An inductive switch has to report when a gripper jaw passes a chosen point. Design the target it sees. Datum: the jaw's outer end, and the floor of the groove there.

- Groove: 60° dovetail, 13.6 mm wide at the floor, 4.575 mm deep, straight for 7.8 mm inward, with a 9.6 mm wide pocket to 12 mm.
- Flush M8 switch, range 1.5 mm, face 5 mm above the floor, axis 1 mm inside the end when closed. The jaw moves 3 mm outward.
- The target must be settable from 0.5 mm in to 3.5 mm out, and reversible to swap its signal.
- It is moved by a 2 mm screw 1.6 mm above the floor, with a collar 3 mm across and 1.4 mm thick, 4 mm from the target's outer end. The target drops over it.
- An M2 screw clamps it from the side, 1.1 mm up.
- No work load. 6,000 a year.

The switch needs a clear change of distance, so the target is a step. The head is 4.5 mm high, 0.5 mm from the switch. The tail is 2 mm high, 3 mm away and well outside the 1.5 mm range. Steel gives an inductive switch its full range; free-cutting 11SMnPb30 is quick to mill, and blackening protects it.

The cam is 8 mm long with the step in the middle. Turned end for end, it still fits the collar and gives the opposite signal.

The dovetail has 0.05 mm of play a side. Its feet are cut to 11.8 mm, which gives the clamping screw an upright flat. A 2.2 mm slot from below drops over the adjusting screw, and a 1.5 mm cross slot takes the collar, so the screw moves the cam both ways. The long slot cuts through the tail and leaves it as two prongs joined by the head.

CAD program (build123d, mm):

```python
"""Switching cam."""

from math import radians, tan
from build123d import *

SINK = 0.3  # chamfer round the cam's two ends
DOVETAIL_WIDTH = 13.6
DOVETAIL_ANGLE = 60
CAM_WIDTH, CAM_HEIGHT, CAM_PLAY = 11.8, 4.5, 0.05
CAM_LENGTH, CAM_TAIL = 8, 2  # the step lies midway
ADJUSTER_Z, CAM_SLOT = 1.6, 2.2
COLLAR_D, COLLAR_THICK, COLLAR_PLAY = 3, 1.4, 0.1  # lies in the cam and moves it both ways


def band(start, end, width):
    """A rectangle from start to end along the sketch's x."""
    with Locations(((start + end) / 2, 0)):
        Rectangle(end - start, width)


def symmetric(half):
    """The closed outline of which half, the side at +x, is given counterclockwise."""
    Polygon(*half, *[(-x, y) for x, y in reversed(half)], align=None)


def dovetail_half_width(height):
    """Half the width of the cam's groove, so far above its floor."""
    return DOVETAIL_WIDTH / 2 - height / tan(radians(DOVETAIL_ANGLE))


def cam_section():
    """Half of the cam's dovetail; the locking screw bears on its flat."""
    half, slope = CAM_WIDTH / 2, tan(radians(DOVETAIL_ANGLE))
    foot = dovetail_half_width(0) - CAM_PLAY
    return [(half, 0), (half, (foot - half) * slope), (foot - CAM_HEIGHT / slope, CAM_HEIGHT)]


with BuildPart() as cam:
    with BuildSketch(Plane.YZ):
        symmetric(cam_section())
    extrude(amount=-CAM_LENGTH)
    ends = cam.edges().group_by(Axis.X)
    chamfer(ends[0] + ends[-1], SINK)

    # Step down to the tail
    with BuildSketch(Plane.XY.offset(CAM_TAIL)):
        band(-CAM_LENGTH, -CAM_LENGTH / 2, DOVETAIL_WIDTH)
    extrude(amount=CAM_HEIGHT, mode=Mode.SUBTRACT)

    # Slot that drops over the adjusting screw, and a cross slot for its collar
    with BuildSketch(Plane.YZ):
        SlotCenterToCenter(2 * ADJUSTER_Z, CAM_SLOT, rotation=90)
    extrude(amount=-CAM_LENGTH, mode=Mode.SUBTRACT)
    with BuildSketch():
        with Locations((-CAM_LENGTH / 2, 0)):
            SlotCenterToCenter(COLLAR_D, COLLAR_THICK + COLLAR_PLAY, rotation=90)
    extrude(amount=ADJUSTER_Z + COLLAR_D / 2 + COLLAR_PLAY, mode=Mode.SUBTRACT)

result = cam.part
```
